When a telescopic mast is cranked down, its sliding tubes must come to rest on something solid, so that the ropes go slack and the holes for a 12 mm lock pin line up within 3 mm. This part stands on the mast's foot plate, on its axis. A round leg, 19 mm in diameter and free to stray about 1 mm sideways, lands on it 44.7 mm above the plate. It carries about 0.7 kN, and several times that when the tower is driven over rough ground. A 20 mm drain hole in the plate lies 35 mm from the axis and must stay open. 600 a year, in a place that gets wet.

Strength hardly matters here: even 3 kN on the leg's 285 mm² is only 11 MPa. What counts is height and a landing face that the leg cannot miss. I saw S235 round bar of 28.6 mm to 44.7 mm. The face reaches 4.8 mm beyond the leg all round, which covers its 1 mm of play and the errors of welding both parts. The drain hole's near edge is 25 mm from the axis, so almost 11 mm stays free beside the post.

A solid bar has no cavity to trap acid or zinc, so it can be welded to the foot plate and galvanised with it. The sawn length sets the pin holes' height; an ordinary saw stop holds it well within the 3 mm.

The part in FreeCAD (millimetres):

```python
"""Rest post."""

import FreeCAD as App
import Part
from FreeCAD import Vector

SHEET = 3.04
SLAB = 9.53
RUNNER_H = 76.2
DECK_Z = RUNNER_H + SHEET
STROKE = 785
STOP_Z = 992
STOP_D = 8
SLIDER_T = 16
SEAT_H = 60
FOOT_PITCH = SLAB + SLIDER_T + SEAT_H
FOOT = [DECK_Z + SLAB] + [STOP_Z - STOP_D / 2 - STROKE + i * FOOT_PITCH for i in range(4)]
POST_D = 28.575
POST_H = FOOT[1] - SLAB - SEAT_H - FOOT[0]
d = POST_D
height = POST_H

result = Part.makeCylinder(d / 2, height)
Part.show(result)
```
